The battery of our mobile robot weighs 27 kg and is pushed in from the rear along two flat steel bars. Its front end can't be reached once it is in, so something on each bar must steer it home, and then hold it down and sideways.

Datum on each bar: the top face, at the rear one of two M6 threads, 16 mm apart along the bar; y points to the rear.

- The battery's foot plate is 3 mm thick and slides on the bar. Home, its front edge is at y = 0.
- The plate has a notch there, 31 mm wide and 20.5 deep, centred on the bar.
- The battery's wall rises at y = 37.

If someone lifts carelessly at the rear, the front may pull up with half the weight, 130 N over both bars. Dry, filtered air. 300 pieces a year.

One hook does all three jobs. It is cut by laser from 10 mm aluminium 6061-T6, drilled 6.6 mm for the two screws, and its step is milled from below.

- **Steering:** the hook is 18 mm wide at its toe and widens to 30 between y = 20 and 6. The 31 mm notch can arrive 6.5 mm off to either side and is led in to 0.5 mm.
- **Holding down:** from y = 20 to 34 the underside is cut away 3.5 mm high, so the 3 mm foot slides under with 0.5 mm to spare. The toe ends 3 mm short of the battery's wall.
- **Strength:** the toe is 6.5 mm thick. With 65 N at its tip, 14 mm out, the root sees 65 x 14 / 127 = 7 MPa.

Tumbling takes the burrs off.

The part in CadQuery (millimetres):

```python
"""Battery clamp."""

import cadquery as cq

CLEAR = {3: 3.4, 4: 4.5, 5: 5.5, 6: 6.6, 8: 9, 10: 11, 12: 13.5}
BATTERY_FOOT = (36, 3)
CLAMP, CLAMP_SCREWS = (30, 60, 10), [(0, 0), (0, -16)]


def mirrored(left_half):
    """An outline from its half at positive x."""
    return left_half + [(-x, y) for x, y in left_half[::-1]]


CLAMP_TAIL, CLAMP_SHANK, CLAMP_HEEL, CLAMP_TAPER, CLAMP_STEP = 26, 6, 20, 6, BATTERY_FOOT[1] + 0.5


def clamp_blank():
    half, toe = CLAMP[0] / 2, CLAMP[1] - CLAMP_TAIL
    shank_corners = cq.selectors.BoxSelector(
        (-half - 1, CLAMP_SHANK - 1, 0), (half + 1, CLAMP_SHANK + 1, CLAMP[2])
    )
    return (
        cq.Workplane("XY")
        .polyline(mirrored([(half, -CLAMP_TAIL), (half, CLAMP_SHANK), (half - CLAMP_TAPER, CLAMP_HEEL), (half - CLAMP_TAPER, toe)]))
        .close()
        .extrude(CLAMP[2])
        .edges("|Z").edges(shank_corners).fillet(5)
        .edges("|Z").edges("<Y or >Y").fillet(2)
        .faces(">Z").workplane(origin=(0, 0, 0))
        .pushPoints(CLAMP_SCREWS)
        .hole(CLEAR[6])
    )


def make_battery_clamp():
    # its toe points along +Y; the battery's front foot slides under it, and is steered home by the tapered heel
    step = (
        cq.Workplane("XY", origin=(0, CLAMP_HEEL, 0))
        .box(CLAMP[0], CLAMP[1], CLAMP_STEP, centered=(True, False, False))
    )
    return clamp_blank().cut(step)


result = make_battery_clamp()
```
